The foot of a log crane's column turns in a housing and is driven there by two racks. Heights count from the top of the thrust washer that it stands on. A 120 mm bush lies from −87 to −7 mm and a 180 mm bush from 145 to 225 mm; it is lowered in through the upper one. The racks, module 6 with 25° pressure angle, mesh at 65 mm, with datum lines 81 mm from the axis. The housing ends at 237 mm. The column is a 150 mm square tube with 16 mm walls and 24 mm corners, and starts at 366.5 mm. A retaining ring with six M8 screws on a 100 mm circle goes underneath, at −112 mm. Ten 17 mm hoses pass up the middle. It takes 75 kNm of bending and 13 kNm of torque; 120 a year.

Shaft, gear and column foot are one piece of 42CrMo4, so no key or weld lies between the teeth and the column's foot. It is turned from a billet, the teeth are hobbed and the head is milled square.

The pinion has 26 teeth, shifted outward by 3 mm to meet the racks' datum lines. Its 174 mm tip circle passes through the 180 mm upper bush. Its face is 72 mm. Both journals run with 0.25 mm of play.

Between the bushes the neck is 145 mm, with an 80 mm bore for the hoses that flares to 102 mm at the top. Under the upper journal it bends with about 62 kNm, or 229 MPa, so a 14 mm fillet leads into it.

Above a 220 mm collar the head continues the column's 150 mm square for 100 mm, which moves the weld away from the bearing. A 1.5 mm ledge sets the root gap, and a 117 mm square spigot backs the weld.

The part in build123d (millimetres):

```python
"""Column stub. Z counts from just under the crane's feet; the top of the thrust washer lies at Z = 1515."""

from collections import namedtuple
from math import acos, atan2, cos, degrees, hypot, pi, radians, sin, tan
from build123d import *

Round = namedtuple("Round", "x y r")  # in an outline: an arc about this centre
Via = namedtuple("Via", "x y")  # in an outline: a point on the arc between two corners


def turned(point, angle, about=(0, 0)):
    """A point of a link that stands at that angle on its pivot."""
    c, s = cos(radians(angle)), sin(radians(angle))
    return about[0] + point[0] * c - point[1] * s, about[1] + point[0] * s + point[1] * c


def span(a, b):
    return hypot(b[0] - a[0], b[1] - a[1])


def heading(a, b):
    return degrees(atan2(b[1] - a[1], b[0] - a[0]))


BREAK = 1  # lead-in chamfer
LAND = 1
M8 = 8
FLANGE_Z = 1450
FLANGE_T = 25
HOUSING_D = 220
RACK_Z = 1580
MODULE, TEETH, SHIFT, PRESSURE_ANGLE, BACKLASH, FACE = 6, 26, 0.5, 25, 0.4, 72  # 83 kN a mesh, 390 MPa at the root
PITCH_R, PITCH = MODULE * TEETH / 2, pi * MODULE
DATUM_R = PITCH_R + SHIFT * MODULE
UPPER_D = 180
UPPER_Z = 1660
LOWER_D = 120
JOURNAL_PLAY = 0.25
THRUST_Z = 1510
THRUST_T = 5
NECK_D, STUB_BORE, STUB_FLARE, STUB_FLARE_L, STUB_SPIGOT, STUB_SPIGOT_L = 145, 80, 102, 90, 117, 15
NECK_R, SHOULDER_R, PINION_R, COLLAR_R = 14, 3, 0.8, 5  # the stub's fillets
COVER_T = 20
GASKET_T = 1
KEEPER_PCD = 100
RING_SCREWS = 6
STUB_Z = FLANGE_Z - FLANGE_T - GASKET_T - COVER_T - 1
COLUMN = 150
COLUMN_WALL = 16
COLUMN_CORNER = 24
COLUMN_FOOT = 1755
COLLAR_Z, BUTT_Z, ROOT_GAP = 1780, 1880, 1.5  # the stub's square head is the column up to the butt weld, which the column's side plates and the lift cylinder's lugs bridge later
COLUMN_BEVEL = COLUMN_WALL - LAND
STUB_TOP = BUTT_Z + STUB_SPIGOT_L


def outline(*nodes):
    """A face through corners (x, y) or (x, y, fillet), round Round centres and through Via points, listed anticlockwise."""
    stops = [n for n in nodes if not isinstance(n, Via)]
    vias = {id(a): b for a, b in zip(nodes, nodes[1:] + nodes[:1]) if isinstance(b, Via)}
    runs = []
    for a, b in zip(stops, stops[1:] + stops[:1]):
        ra, rb = (n.r if isinstance(n, Round) else 0 for n in (a, b))
        out = heading(a, b) - degrees(acos((ra - rb) / span(a, b)))
        runs.append([turned((ra, 0), out, a), turned((rb, 0), out, b), out + 90])
    with BuildSketch() as sketch:
        with BuildLine():
            for node, before, after in zip(stops, runs[-1:] + runs, runs):
                swing = (after[2] - before[2]) % 360
                if isinstance(node, Round):
                    ThreePointArc(before[1], turned((node.r, 0), before[2] - 90 + swing / 2, node), after[0])
                elif len(node) == 3:
                    swing = (swing + 180) % 360 - 180
                    back = node[2] * tan(radians(abs(swing) / 2))
                    before[1], after[0] = turned((-back, 0), before[2], node), turned((back, 0), after[2], node)
                    TangentArc(before[1], after[0], tangent=turned((1, 0), before[2]))
            for node, (start, end, _) in zip(stops, runs):
                ThreePointArc(start, tuple(vias[id(node)]), end) if id(node) in vias else Line(start, end)
        make_face()
    return sketch.sketch


def oblong(x0, x1, y0, y1, r=0):
    return outline(*[(x, y, r) if r else (x, y) for x, y in ((x0, y0), (x1, y0), (x1, y1), (x0, y1))])


def half_section(*steps):
    """The section of a turned piece about Z, through corners (diameter, z) or (diameter, z, chamfer)."""
    corners, points = [(s[0] / 2, s[1]) for s in steps], []
    for k, (step, corner) in enumerate(zip(steps, corners)):
        sides = corners[k - 1], corners[(k + 1) % len(corners)]
        points += [turned((step[2], 0), heading(corner, side), corner) for side in sides] if len(step) == 3 else [corner]
    with BuildSketch(Plane.XZ) as sketch:
        Polygon(*points, align=None)
    return sketch.sketch


def drilled(d, at, along, depth, point=False):
    """A hole from that place; a blind one ends in the drill's point."""
    tip = d / 2 / tan(radians(59)) * point
    plane = Plane(at, z_dir=along)
    revolve(plane * half_section((0, 0), (d, 0), (d, depth), (0, depth + tip)), Axis(at, along), mode=Mode.SUBTRACT)


def tapped(d, pitch, at, along, depth):
    """A blind thread, with the tap drill's hole three pitches deeper."""
    drilled(d, at, along, depth)
    drilled(d - pitch, at, along, depth + 3 * pitch, point=True)


def circle_of(count, d, start=0):
    return [turned((d / 2, 0), start + 360 * k / count) for k in range(count)]


def tooth_gap():
    """The room between two involute teeth of the pinion, about +X."""
    base, angle = PITCH_R * cos(radians(PRESSURE_ANGLE)), radians(PRESSURE_ANGLE)
    start = (PITCH / 2 + BACKLASH - 2 * SHIFT * MODULE * tan(angle)) / 2 / PITCH_R - (tan(angle) - angle)
    radii = [DATUM_R + MODULE * k / 3 for k in range(-3, 5)]
    flank = [turned((r, 0), degrees(start + tan(acos(base / r)) - acos(base / r))) for r in radii]
    root, flat = DATUM_R - 1.25 * MODULE, 0.04 * MODULE
    with BuildSketch() as sketch:
        with BuildLine():
            for way in (1, -1):
                Spline(*[(x, way * y) for x, y in flank])
                TangentArc((root, way * flat), (flank[0][0], way * flank[0][1]), tangent=(0, way))
            Line((root, flat), (root, -flat))
            Line(flank[-1], (flank[-1][0], -flank[-1][1]))
        make_face()
    return sketch.sketch


def stub_head():
    return oblong(-COLUMN / 2, COLUMN / 2, -COLUMN / 2, COLUMN / 2, COLUMN_CORNER)


def stub_spigot():
    """It fills the tube's bore, and backs the root of the butt weld all round."""
    return oblong(-STUB_SPIGOT / 2, STUB_SPIGOT / 2, -STUB_SPIGOT / 2, STUB_SPIGOT / 2, COLUMN_CORNER - COLUMN_WALL)


def stub_ledge():
    """The tube's root face stands on it, which sets the gap; the first pass melts both."""
    half = COLUMN / 2 - COLUMN_BEVEL
    return oblong(-half, half, -half, half, COLUMN_CORNER - COLUMN_BEVEL)


def stub_bore():
    return half_section((0, STUB_Z), (STUB_BORE + 4, STUB_Z), (STUB_BORE, STUB_Z + 2), (STUB_BORE, STUB_TOP - STUB_FLARE_L), (STUB_FLARE, STUB_TOP), (0, STUB_TOP))


def stub_shaft():
    """Journals, pinion and collar."""
    shoulder, tip = THRUST_Z + THRUST_T, 2 * (DATUM_R + MODULE)
    lower, upper = LOWER_D - JOURNAL_PLAY, UPPER_D - JOURNAL_PLAY
    with BuildPart() as p:
        revolve(half_section((0, STUB_Z), (lower, STUB_Z, 2), (lower, shoulder), (NECK_D, shoulder, BREAK), (NECK_D, RACK_Z - FACE / 2),
                             (tip, RACK_Z - FACE / 2, 2), (tip, RACK_Z + FACE / 2, 2), (NECK_D, RACK_Z + FACE / 2), (NECK_D, UPPER_Z), (upper, UPPER_Z, 2),
                             (upper, COLUMN_FOOT), (HOUSING_D, COLUMN_FOOT, BREAK), (HOUSING_D, COLLAR_Z, BREAK), (0, COLLAR_Z)), Axis.Z)
        for d, z, r in ((lower, shoulder, SHOULDER_R), (NECK_D, RACK_Z - FACE / 2, PINION_R), (NECK_D, RACK_Z + FACE / 2, PINION_R), (NECK_D, UPPER_Z, NECK_R),
                        (upper, COLUMN_FOOT, COLLAR_R)):
            fillet(p.edges().filter_by(GeomType.CIRCLE).filter_by(lambda e: span((e.radius, e.arc_center.Z), (d / 2, z)) < 0.01), r)
    return p.part


gap = tooth_gap()
with BuildPart() as p:
    add(stub_shaft())
    extrude(Plane.XY.offset(COLLAR_Z) * stub_head(), BUTT_Z - COLLAR_Z)
    fillet(p.faces().filter_by(Plane.XY).sort_by(Axis.Z)[-2].inner_wires().sort_by(SortBy.LENGTH)[-1].edges(), COLLAR_R)
    extrude(Plane.XY.offset(BUTT_Z) * stub_ledge(), ROOT_GAP)
    extrude(Plane.XY.offset(BUTT_Z) * stub_spigot(), STUB_SPIGOT_L)
    revolve(stub_bore(), Axis.Z, mode=Mode.SUBTRACT)
    with BuildSketch(Plane.XY.offset(RACK_Z)):
        with PolarLocations(0, TEETH):
            add(gap)
    extrude(amount=FACE / 2, both=True, mode=Mode.SUBTRACT)
    for x, y in circle_of(RING_SCREWS, KEEPER_PCD):
        tapped(M8, 1.25, (x, y, STUB_Z), (0, 0, 1), 16)

result = p.part
```
